Design the fixed hollow rod of a two-stage lift cylinder. It stands on a foot and carries a piston on top; the cylinder moves over it.

From the seat in the foot (0) to the seat in the piston is 543 mm, and the rod's tips bear on both. Each seat has a thread M24 x 1.5 leading to it, with 22 mm of room for thread and neck. The moving gland's seal and wiper run on 28 mm, and must be slid on over one end.

A 12 mm pipe stands inside and carries the lifting oil. The oil that pulls down flows round that pipe, and has to get in and out beside each thread, at up to 30 cm³/s.

Pressure reaches 25 MPa. On the 40 mm piston the pull is then 16 kN and the push 31.4 kN. 200 a year.

Oil round the pipe needs a bore well over 12 mm. At 16 mm the gap has 88 mm² and the rod still has 6 mm of wall. I start from ground C45 tube and chrome it for the seals.

Both ends are alike, so it can't go in upside down. Each has 18 mm of M24 thread and a 4 mm relief, 21.5 mm across. Two 3 mm holes through that relief let the oil out beside the thread; at 30 cm³/s it moves at about 2 m/s. This is the weakest section: some 145 mm² after the holes, so the 31.4 kN push gives 217 MPa, and normalised C45 yields at about 340.

Behind the thread a cone rises from 25 to 28 mm over 5 mm, and the seals ride up it without meeting an edge. Against buckling, even with its top free, the rod bears 47 kN, 1.5 times the push: π² x 210,000 x 26,950 / 1,086². The holes are drilled in a jig.

CAD program (CadQuery, mm):

```python
"""Lift rod. Both ends are alike; the holes in their necks open the gap round the centre pipe."""

import cadquery as cq

LEAD_IN = 1
TABLE_Z = 470
LIFT_UP = 20
STAGE_Z = 950
LIFT_ROD_D, LIFT_ROD_BORE, LIFT_ROD_THREAD, LIFT_ROD_END, OIL_HOLE_D = 28, 16, 24, 22, 3
RELIEF_W = 4
STAGE_GLAND_L = 50
SEAL_CONE = (3, 5)
ROD_SEAT = 27
FOOT_SEAT = 34
ROD_PISTON_Z = STAGE_Z + STAGE_GLAND_L + LIFT_UP
LIFT_ROD_Z = TABLE_Z + FOOT_SEAT
LIFT_ROD_L = ROD_PISTON_Z + ROD_SEAT - LIFT_ROD_Z


def coned_end(thread, d, shoulder, cone):
    """The (radius, z) corners of an outside thread with its relief, from its tip at z = 0 to the cone that leads a gland's seals onto d."""
    core = thread - 2.5
    return [
        (thread / 2 - LEAD_IN, 0),
        (thread / 2, LEAD_IN),
        (thread / 2, shoulder - RELIEF_W),
        (core / 2, shoulder - RELIEF_W),
        (core / 2, shoulder),
        ((d - cone[0]) / 2, shoulder),
        (d / 2, shoulder + cone[1]),
    ]


lower = coned_end(LIFT_ROD_THREAD, LIFT_ROD_D, LIFT_ROD_END, SEAL_CONE)
upper = [(r, LIFT_ROD_L - z) for r, z in reversed(lower)]
neck = LIFT_ROD_END - RELIEF_W / 2

rod = (
    cq.Workplane("XZ")
    .polyline([(LIFT_ROD_BORE / 2, 0), *lower, *upper, (LIFT_ROD_BORE / 2, LIFT_ROD_L)])
    .close()
    .revolve(360, (0, 0), (0, 1))
)
oil_holes = (
    cq.Workplane("XZ")
    .pushPoints([(0, neck), (0, LIFT_ROD_L - neck)])
    .circle(OIL_HOLE_D / 2)
    .extrude(LIFT_ROD_D, both=True)
)

result = rod.cut(oil_holes)
```
